- Carries one pivot of a folding wire leg on the back of a picture frame's side rail, and takes the leg's opening stop.
- Datum: the rail's back, its outer side, and the pivot's height on the rail.
- Rail: plastic, 14 mm deep, can take ST2.2 screws. Its back is flat for 11 mm from the outer side; beyond that lies the glass pocket, which must stay open.
- Pivot axis: square to the outer side, 7 mm behind the rail's back. The pin is 4 mm across and its head bears on the outside, level with the rail's outer side.
- The bearing and a wave washer inside it share 2.2 mm of pin. The washer is 1.1 mm high when free, 150 N/mm, and should press with 30 to 60 N.
- The leg's wire runs 1.3 to 4.3 mm from the outer side. From its stop tip to 5.5 mm past the axis it is pressed flat, 2.2 to 3.4 mm from the outer side; by 9.1 mm past the axis it is round again. Its stop tip lands 13 mm above the axis, 2.8 mm in.
- Worst load: 39 N rearward at the pivot, 34 N forward at the tip.
- Room: 16 mm behind the rail.
- Dry rooms; the bracket is in sight from behind.
- One on each side: 120,000 a year.

The stop tip would dent plastic, so pivot and stop share one piece of steel: DC01 sheet, 1.4 mm, made in a progressive die and nickel plated.

The plate is 30 x 11 mm. It fills the flat of the rail without covering the pocket, and runs 2 mm past the point where the tip lands. One ear, 11.5 mm wide and rounded about the pivot, rises to 12.75 mm. Its 4.2 mm hole leaves the pin 0.2 mm of play.

The thickness leaves 0.8 mm for the washer, which then presses with about 45 N. Between the screws, the pull bends the plate to roughly 39 x 22 / 4 / (7.9 x 1.4² / 6) = 83 MPa.

The two screw holes lie 22 mm apart and 7.5 mm in, where a 6 mm driver just passes the wire. Notches beside the ear free its bend from the plate. The piece is symmetric about the pivot, so it fits either side.

CAD program (CadQuery, mm):

```python
"""Bracket. Plate along X on z = 0, with the ear's outer face on y = 0. One piece serves both sides."""

import math

import cadquery as cq

RAIL_W = 15.5
REBATE_W = 4.5
SCREW_HOLE = 2.4
SHEET, BEND_R = 1.4, 1
PLATE_L, PLATE_W, PLATE_R = 30, RAIL_W - REBATE_W, 1
PLATE_PITCH = 22
PLATE_SCREW_INSET = 7.5  # a driver of 6 mm passes beside the wire
EAR_W, EAR_HOLE = 11.5, 4.2
RELIEF_W, RELIEF_D = SHEET, BEND_R + 1.5 * SHEET  # notches beside the ear's bend
PIVOT_BACK = 7

bend_out = BEND_R + SHEET
diagonal = math.sqrt(0.5)

plate = (
    cq.Workplane("XY", origin=(0, -PLATE_W / 2, 0))
    .rect(PLATE_L, PLATE_W)
    .extrude(SHEET)
    .edges("|Z")
    .fillet(PLATE_R)
)
notch = cq.Workplane("XY").rect(EAR_W, 2 * bend_out).extrude(SHEET)
reliefs = (
    cq.Workplane("XY")
    .pushPoints([(-(EAR_W + RELIEF_W) / 2, 0), ((EAR_W + RELIEF_W) / 2, 0)])
    .slot2D(2 * RELIEF_D, RELIEF_W, 90)
    .extrude(SHEET)
)
screws = (
    cq.Workplane("XY")
    .pushPoints([(-PLATE_PITCH / 2, -PLATE_SCREW_INSET), (PLATE_PITCH / 2, -PLATE_SCREW_INSET)])
    .circle(SCREW_HOLE / 2)
    .extrude(SHEET)
)
plate = plate.cut(notch).cut(reliefs).cut(screws)

bend = (
    cq.Workplane("YZ", origin=(0, -bend_out, bend_out))
    .moveTo(0, -bend_out)
    .threePointArc((bend_out * diagonal, -bend_out * diagonal), (bend_out, 0))
    .lineTo(BEND_R, 0)
    .threePointArc((BEND_R * diagonal, -BEND_R * diagonal), (0, -BEND_R))
    .close()
    .extrude(EAR_W / 2, both=True)
)

ear = (
    cq.Workplane("XZ")
    .moveTo(-EAR_W / 2, bend_out)
    .lineTo(EAR_W / 2, bend_out)
    .lineTo(EAR_W / 2, PIVOT_BACK)
    .threePointArc((0, PIVOT_BACK + EAR_W / 2), (-EAR_W / 2, PIVOT_BACK))
    .close()
    .moveTo(0, PIVOT_BACK)
    .circle(EAR_HOLE / 2)
    .extrude(SHEET)
)

result = plate.union(bend).union(ear)
```
